Staff open this lid of a bench washer with at most 5 N, watch the plate through it, and leave it open at 100°; it is wiped with 70% ethanol. With x from the lid's middle, y from the case's front and z from its rim, two friction hinges of 0.2 N m each have their axis at y 212.5, z 187, and their leaves, at x ±77, offer a face at z 184 with M3 threads 13 mm ahead of the axis and 13 mm to either side, while a 14 mm wide strap drops from each axis. The lid closes in a recess 306 mm wide that runs from the rim back to y 214, on bumpers 3 mm below the case's outline, which leans back 1° to z 107, then slopes at 35° to a flat top at z 184, and it takes a grip with a 50 x 3 mm tenon at z 23, pulled 286 mm from the axis; 1,000 a year.

A 3 mm sheet fills the recess and lies flush with the case. Tinted copolyester is clear enough to watch the plate; how it stands ethanol at the bends is to be tested. It is laser-cut flat, then bent hot over a form, with outside radii of 15 mm at the front and 40 mm at the top.

At 303 mm wide it has 1.5 mm of play on each side. It weighs 303 x 338 x 3 mm x 1.27 g/cm³ = 390 g, or 3.8 N, with its centre 141 mm ahead of the hinges. Opening takes (3.8 x 0.141 + 0.4) / 0.286 = 3.3 N at the grip, 3.5 N at most. At 100° the centre is only 35 mm ahead of the axis, so the weight pulls with 0.13 N m and the hinges' 0.4 N m hold it.

Two notches 18 mm wide in the rear edge clear the straps, and a 3.2 mm slot takes the grip's tenon.

The part in build123d (millimetres):

```python
"""Cover, placed as in the machine: its middle is at x 330 and the case's rim at z 24."""

from functools import cache
from math import radians, tan
from build123d import *

DEPTH = 386
RIM = 24
TOP = 208
DRAFT = 1
KNEE, SLOPE = 131, 35
KNEE_R = 15
BROW_R = 40
BACK_R = 10
LEAN = tan(radians(DRAFT))
KNEE_Y = (KNEE - RIM) * LEAN
BROW_Y = KNEE_Y + (TOP - KNEE) / tan(radians(SLOPE))
SEAT_X, SEAM_Y = (177, 483), 214  # the recess that the cover lies in
COVER_T, COVER_W, COVER_X = 3, 303, sum(SEAT_X) / 2
GRIP_Z = 47
GRIP_TENON = 50
KNUCKLE_W = 14
HINGE_SPAN = 154
HINGE_Y = SEAM_Y - 1.5
HINGE_X = [COVER_X - HINGE_SPAN / 2, COVER_X + HINGE_SPAN / 2]
LEAF_HOLES = [(-13, -13), (13, -13)]
THICK = 3
CLEAR = {3: 3.4, 4: 4.5}
DOWN = (Align.CENTER, Align.CENTER, Align.MAX)


def shifted(points, x, y):
    return [(x + u, y + v) for u, v in points]


def rounded(*corners):
    """A polygon from corners (x, y) or (x, y, radius)."""
    with BuildSketch() as sketch:
        Polygon(*[c[:2] for c in corners], align=None)
        for x, y, r in (c for c in corners if len(c) == 3):
            fillet(sketch.vertices().sort_by_distance((x, y, 0))[0], r)
    return sketch.sketch


def holes(plane, points, d, depth=None):
    """Cuts holes into the piece from the plane: to a depth, or through a sheet."""
    with Locations(plane), Locations(*points):
        Cylinder(d / 2, depth or 4 * THICK, align=DOWN if depth else Align.CENTER, mode=Mode.SUBTRACT)


@cache
def side_view(inset):
    below = 20
    view = rounded((-below * LEAN, RIM - below), (DEPTH + below * LEAN, RIM - below), (DEPTH - (TOP - RIM) * LEAN, TOP, BACK_R),
                   (BROW_Y, TOP, BROW_R), (KNEE_Y, KNEE, KNEE_R))
    with BuildSketch() as sketch:
        add(view)
        if inset:
            offset(amount=-inset)
    return sketch.sketch


GRIP = Plane(Pos(COVER_X, (GRIP_Z - RIM) * LEAN, GRIP_Z) * Rot(-DRAFT, 0, 0))
COVER_SCREWS = [p for x in HINGE_X for p in shifted(LEAF_HOLES, x, HINGE_Y)]

with BuildPart() as part:
    with BuildSketch(Plane.YZ.offset(COVER_X)):
        add(side_view(0))
        add(side_view(COVER_T), mode=Mode.SUBTRACT)
        add(rounded((-5, RIM + 5 * LEAN), (10, RIM - 10 * LEAN), (SEAM_Y - 1, RIM), (SEAM_Y - 1, TOP + 5), (-5, TOP + 5)), mode=Mode.INTERSECT)
    extrude(amount=COVER_W / 2, both=True)
    holes(Plane.XY.offset(TOP), COVER_SCREWS, CLEAR[3])
    with BuildSketch(Plane.XY.offset(TOP)), Locations(*[(x, SEAM_Y - 1) for x in HINGE_X]):
        RectangleRounded(KNUCKLE_W + 4, 9, 2)
    extrude(amount=-COVER_T, mode=Mode.SUBTRACT)
    with BuildSketch(GRIP.location * Plane.XZ.location):
        SlotCenterToCenter(GRIP_TENON, COVER_T + 0.2)
    extrude(amount=2 * COVER_T, both=True, mode=Mode.SUBTRACT)

result = part.part
```
